Fitters put on and check a robot's drive belt through a window in its case, and this lid closes the window. The window is 58 x 64 mm with 9 mm corners; on the same centre, the milled face round it has four M4 threads, 9 deep, on 44 mm along the window's 58 side and 79 along its 64 side. It carries no load, but coolant and chips must stay out when it is set on liquid gasket, and it comes off now and then for service; we make 1,200 robots a year with one lid each.

With no load to carry, the lid only has to lie flat and keep tight. A plain sheet does that: 5052-H32 aluminium, 3 mm thick, laser cut, deburred and painted. It doesn't rust where the paint is scratched in service, and it is stiff enough between screws that are 44 and 79 mm apart.

The outline is 68 x 90. Along the window's long sides that leaves (68 - 58) / 2 = 5 mm for the gasket, and at the ends (90 - 64) / 2 = 13 mm, where the screws are. Each 4.5 mm hole stays 5 mm clear of the window's edge, so the gasket can run on inside the screws without a break.

Corners of 5 mm radius spare the fitter's hands. Four short M4 screws hold it, few enough for a quick look at the belt.

The model, in CadQuery:

```python
"""Belt lid."""

import cadquery as cq

CLEARANCE = {3: 3.4, 4: 4.5, 5: 5.5, 6: 6.6, 8: 9, 10: 11, 12: 13.5, 16: 18}

BELT_LID_SIZE = (68, 90)
BELT_LID_THICK = 3

result = (
    cq.Workplane("XY")
    .rect(*BELT_LID_SIZE)
    .extrude(BELT_LID_THICK)
    .edges("|Z")
    .fillet(5)
    .faces(">Z")
    .workplane(origin=(0, 0, BELT_LID_THICK))
    .rarray(44, 79, 2, 2)
    .hole(CLEARANCE[4])
)
```
